One of these stands on each side of a floor scrubber's steered front wheel and carries its axle. The wheel is 250 mm across and 70 mm wide, with its centre 125 mm above the floor, straight below the steering axis. The axle's flat ends lie 46 mm to each side of the wheel's middle, and an M10 screw enters each from outside. Overhead is a steel crown plate, with its underside 264 mm above the floor, reaching 50 mm ahead of and behind the steering axis and 62 mm to each side.

The wheel carries 4,365 N, and in turns the floor pushes it sideways with 1,310 N. The fork turns through 180° in dirty water. The quantity is 800 a year.

The sideways push decides the thickness. Each cheek takes 655 N over the 139 mm between axle and crown, which is 91 N m at the crown if the axle joint gives no stiffness. A plate 90 mm wide and 8 mm thick then sees 95 MPa. The push acts at the floor, 125 mm below the axle, so it also presses one cheek down with 1,640 N, the cheeks' middles being 100 mm apart. With half the wheel's load that is 3,820 N, or 5 MPa more: 100 MPa in all. S235 yields at 235 MPa.

The part is cut flat by laser and welded to the crown's underside. Its 90 mm top edge leaves 5 mm of crown at each end for the weld to run round. Below that it tapers to 48 mm, since the bending falls off toward the axle, and ends 100 mm above the floor with 18 mm corners.

A plain 11 mm hole takes the M10 screw, which clamps the cheek against the axle's end. The inner face lies 11 mm from the wheel, so grit falls through. Both cheeks are the same plate.

The model, in build123d:

```python
"""Fork cheek. z = 0 is the floor and x = 0 the steering axis; y = 0 is the middle of the plate, which stands 50 mm to the side of the wheel's middle."""

import functools
import math
from build123d import *

CLEARANCE = {3: 3.4, 4: 4.5, 5: 5.5, 6: 6.6, 8: 9, 10: 11}
FRONT_R = 125
FORK_T = 8
FORK_X = 45
CROWN_Z = 274
CROWN_T = 10
CUT = Mode.SUBTRACT


def sin(degrees):
    return math.sin(math.radians(degrees))


def tan(degrees):
    return math.tan(math.radians(degrees))


def side_plane(y):
    """Sketch in x and z; it extrudes toward -y."""
    return Plane.XZ.offset(-y)


def outline(corners, radius=0):
    """A face through corners (u, v) or (u, v, corner radius)."""
    points, runs = [Vector(c[0], c[1]) for c in corners], []
    for k, corner in enumerate(corners):
        r, p = corner[2] if len(corner) > 2 else radius, points[k]
        back, on = (points[k - 1] - p).normalized(), (points[(k + 1) % len(points)] - p).normalized()
        half = back.get_angle(on) / 2
        runs.append((p + back * (r / tan(half)), p + (back + on).normalized() * (r / sin(half) - r), p + on * (r / tan(half))) if r else (p,))
    edges = []
    for run, after in zip(runs, runs[1:] + runs[:1]):
        if len(run) > 1:
            edges.append(Edge.make_three_point_arc(*run))
        if (after[0] - run[-1]).length > 1e-6:
            edges.append(Edge.make_line(run[-1], after[0]))
    face = Face(Wire(edges))
    return face if face.normal_at().Z > 0 else -face


def slab(plane, corners, depth, radius=0, mode=Mode.ADD):
    """Feature: a sketch on a plane, extruded."""
    extrude(plane * outline(corners, radius), amount=depth, dir=plane.z_dir, mode=mode)


def holes(plane, spots, d, depth):
    """Feature: holes from a plane into the piece behind it."""
    add([Solid.make_cylinder(d / 2, depth, Plane(plane.from_local_coords(s), z_dir=-plane.z_dir)) for s in spots], mode=CUT)


@functools.cache
def make_fork_cheek():
    x, top = FORK_X, CROWN_Z - CROWN_T
    with BuildPart() as cheek:
        slab(side_plane(FORK_T / 2), [(-x, top), (-x, top - 30), (-24, FRONT_R - 25, 18), (24, FRONT_R - 25, 18), (x, top - 30), (x, top)], FORK_T)
        holes(side_plane(-FORK_T / 2), [(0, FRONT_R)], CLEARANCE[10], FORK_T)
    return cheek.part


result = make_fork_cheek()
```
